Inner half of an instrument's front door, 1,500 a year. Datum: hinge pin axis, middle of the door; x right, y towards the free edge, z inwards, in mm.
- Outer shell: sides at x = ±170, ends at y = −3.4 and 160, rim at z = 7. Posts at z = 3.5 take 2.2 tapping screws at (−161, 118), (−162, 9), (−105, 9), (88, 9), (159, 9), (151, 146).
- Keep clear: window surround, x −153.5 to 140.5, y 33.5 to 114; grip pocket, x below 128.5, y above 126.
- Hinges 34 wide at x = −136 and 120. Their pins, 3 × 45, lie in open saddles, which leave 0.3 at each end of a hinge. Sliders 16 wide reach y = 27.4, and 28.8 when the hinge pushes them back.
- The closed door rests on a steel post at z = 19. A sensor there needs a 6 × 3 magnet at (147.5, 112).
- Latch nose: 6 wide at y = 77.5, tip at x = 153.3, catching face leaning 25°, from z = 11.1 at x = 155 to 11.9 at the tip.
- Lock bolt: 3 diameter at x = 142.5, z = 26.5, its tip rising from y = 132.5 to 127.5.
- Case beside the closed door, from z = 8.7 inwards: a ledge of the side door reaches x = −168.7 between y = 27.5 and 126; the right panel's inside is at x = 170.
- Flame class V0.

Latch, lock, sensor and hinges all meet the door here, so one moulding carries every feature and their positions can't drift apart. It is a 2.5 plate of PC-ABS V0, cut out round the window and the grip.

The catch is a loop with a 9.5 opening for the 6 wide nose. Its bar is undercut 25° to match, so a pull can't slide it off. The lock hook's nose lies 22 above the plate. It overlaps the raised bolt by 2. It clears the lowered one by 3 with the door shut, and by 1.9 as the door swings.

The hook's stem narrows upwards by 0.6°, except on the face under the nose. There a core comes up through the plate, and the same lean would trap it by 0.23. So this face leans 0.6° the other way, from y = 127 at the plate to 127.2 under the nose; the raised bolt still clears it by 0.3.

A boss 12 high holds the magnet and is also the door's stop, so the magnet always ends at the same distance from its sensor.

Blocks beside each hinge reach down to 0.1 above the pins. Screwing the frame on closes the saddles, and no clips are needed. The screw heads are sunk 1.6.

The hinges let the door shift by 0.3, so with a gap of only 0.2 the long rib at the left edge could strike the side door's ledge by 0.1. Its outer face is therefore at x = −168. It clears the ledge by 0.7, and by 0.4 with the door shifted.

The part in build123d (millimetres):

```python
"""Door frame."""

import math
from build123d import *

WIDTH = 345
SIDE = WIDTH / 2
WALL, DRAFT, RIB_DRAFT = 2.5, 1, 0.6
SHUT_DRAFT = 3
POST_HOLES_Z = (66, 124.5)
HINGE_Z = 178
DOOR_L = 162
DOOR_HALF = 7
HINGES_X = (-136, 120)
HINGE_W = 34
PIN_D = 3
OPENING_X = (-151, 138)
OPENING_Y = (36, 111.5)
GRIP_X = 126
GRIP_Y = 128.5
LOOP_W, HOOK_W, HOOK_Y, HOOK_H = 9.5, 3, (127, 129.5), 22  # the catch loop's opening; the lock hook's nose, and its height over the frame
DOOR_SCREWS = [(-161, 118), (-162, 9), (-105, 9), (88, 9), (159, 9), (151, 146)]
DETENT_END = 27.4
DOOR_MAGNET, BOSS_H = (147.5, HINGE_Z - POST_HOLES_Z[0]), 12
LOOP_X = (152.5, 155)
LATCH_Z = 100.5
LATCH_HOOK = 25
LOCK_AT = (142.5, 16.5)
CUT = Mode.SUBTRACT
PLANES = {"x": (Plane.YZ, Vector(1, 0, 0)), "y": (Plane.XZ, Vector(0, 1, 0)), "z": (Plane.XY, Vector(0, 0, 1))}


def outline(points, inset=0):
    """A polygon sketch; a third number rounds that corner."""
    clockwise = sum(p[0] * q[1] - q[0] * p[1] for p, q in zip(points, [*points[1:], points[0]])) < 0
    with BuildSketch() as shape:
        Polygon(*[p[:2] for p in (points[::-1] if clockwise else points)], align=None)
        if inset:
            offset(amount=-inset, kind=Kind.INTERSECTION)
        for u, v, r in (p for p in points if len(p) == 3 and p[2] > inset):
            fillet(shape.vertices().sort_by_distance((u, v, 0))[0], r - inset)
    return shape.sketch


def raise_sketch(along, sketch, span, draft=0, mode=Mode.ADD, cove=0):
    """Extrudes a sketch from span[0] to span[1]; with draft it narrows on the way. cove rounds a pocket's corners and the edges of its floor."""
    plane, axis = PLANES[along]
    way = axis * math.copysign(1, span[1] - span[0])
    if cove:
        with BuildPart() as pocket:
            raise_sketch(along, sketch, span, draft)
            mouth = pocket.faces().sort_by(Axis((0, 0, 0), way))[0]
            fillet(pocket.edges() - mouth.edges(), cove)
        add(pocket.part, mode=mode)
        return
    faces = [Location(axis * span[0]) * (plane * face) for face in sketch.faces()]
    extrude([f if f.normal_at().dot(way) > 0 else -f for f in faces], amount=abs(span[1] - span[0]), taper=draft, mode=mode)


def prism(along, points, span, draft=0, mode=Mode.ADD, inset=0, cove=0):
    raise_sketch(along, outline(points, inset), span, draft, mode, cove)


def block(x, y, z, along="z", draft=0, mode=Mode.ADD, r=0, cove=0):
    spans = {"x": x, "y": y, "z": z}
    span = spans.pop(along)
    (u0, u1), (v0, v1) = (sorted(s) for s in spans.values())
    prism(along, [(u0, v0, r), (u1, v0, r), (u1, v1, r), (u0, v1, r)], span, draft, mode, cove=cove)


def rounds(along, centres, d, span, draft=0, mode=Mode.ADD):
    with BuildSketch() as circles:
        with Locations(*centres):
            Circle(d / 2)
    raise_sketch(along, circles.sketch, span, draft, mode)


def holes(along, centres, d, span, draft=0):
    rounds(along, centres, d, span, draft, CUT)


def about(middle, size):
    return middle - size / 2, middle + size / 2


t, under, rim = DOOR_HALF, DOOR_HALF - WALL, SIDE - WALL - 0.3
(x0, x1), (y0, y1) = OPENING_X, OPENING_Y
ear, edge, loop = GRIP_X + WALL + 0.3, GRIP_Y - WALL - 0.3, HINGE_Z - LATCH_Z
with BuildPart() as frame:
    prism("z", [(-rim, -3, 1), (rim, -3, 1), (rim, DOOR_L - 2.3, 1), (ear, DOOR_L - 2.3, 1), (ear, edge), (-rim, edge, 1)], (under, t))
    block((x0 - WALL - 0.2, x1 + WALL + 0.2), (y0 - WALL - 0.2, y1 + WALL + 0.2), (under, t), mode=CUT, r=3)
    block((-120, 58), (14, y0), (t - 0.4, t), mode=CUT)  # field for a label
    block((-168, -166.3), (8, 111), (t, t + 4), draft=DRAFT)  # clears the side door's ledge even when the door shifts in its hinges
    block((168, 169.6), (130, 144), (t, t + 5), draft=DRAFT)
    rounds("z", [DOOR_MAGNET], 10, (t, t + BOSS_H), DRAFT)
    holes("z", [DOOR_MAGNET], 5, (t + BOSS_H, t), DRAFT)
    holes("z", [DOOR_MAGNET], 6.05, (t + BOSS_H, t + BOSS_H - 3))
    block(LOOP_X, about(loop, 17), (t, t + 7.5), draft=DRAFT)  # the latch catches this loop
    rise = lambda x: t + 4.5 + (LOOP_X[1] - x) * math.tan(math.radians(LATCH_HOOK))
    with BuildPart(mode=CUT):
        block((LOOP_X[0] - 1, LOOP_X[1] + 1), about(loop, LOOP_W), (under, t + 7), draft=SHUT_DRAFT)
        prism("y", [(x, z) for x in (LOOP_X[0] - 2, LOOP_X[1] + 2) for z in ((rise(x), t + 8) if x < LOOP_X[0] else (t + 8, rise(x)))], about(loop, 10), mode=CUT)
    lean = HOOK_H * math.tan(math.radians(RIB_DRAFT))
    block(about(LOCK_AT[0], 5), (123, HOOK_Y[0] + 2 * lean), (t, t + HOOK_H + 4), draft=RIB_DRAFT)  # the lock's bolt goes behind this hook
    prism("x", [(HOOK_Y[0], t), (HOOK_Y[0] + 2 * lean, t + 2 * HOOK_H), (HOOK_Y[1], t)], about(LOCK_AT[0], 6), mode=CUT)  # leans the face under the nose outwards, so that the core draws out through the plate
    prism("x", [(120, t), (123.5, t), (123.5, t + 14)], about(LOCK_AT[0], HOOK_W))
    prism("x", [(y, t + HOOK_H + z) for y, z in ((HOOK_Y[0] - 1, 0), (HOOK_Y[1], 0), (HOOK_Y[1], 1.5), (HOOK_Y[0] - 1, 4))], about(LOCK_AT[0], HOOK_W))
    for x, y in (((139.5, 147.5), (HOOK_Y[0], 133.5)), ((142.5, 150.5), (38, 47)), ((143, 148.5), (10.5, 16))):
        block(x, y, (under, t), mode=CUT)
    rounds("z", DOOR_SCREWS, 6.6, (under, under - 1))
    holes("z", DOOR_SCREWS, 4.4, (t, t - 1.6))
    holes("z", DOOR_SCREWS, 2.4, (t, 0))
    for x in HINGES_X:
        for s in (-1, 1):
            block((x + s * (HINGE_W / 2 + 0.5), x + s * (HINGE_W / 2 + 3)), (-3, 4), (under, PIN_D / 2 + 0.1))  # keeps the pin in its saddle
        block(about(x, HINGE_W + 1), (-4, 14), (under, t), mode=CUT)
        block(about(x, 16.6), (0, DETENT_END + 1.7), (under, t), mode=CUT)

result = frame.part
```
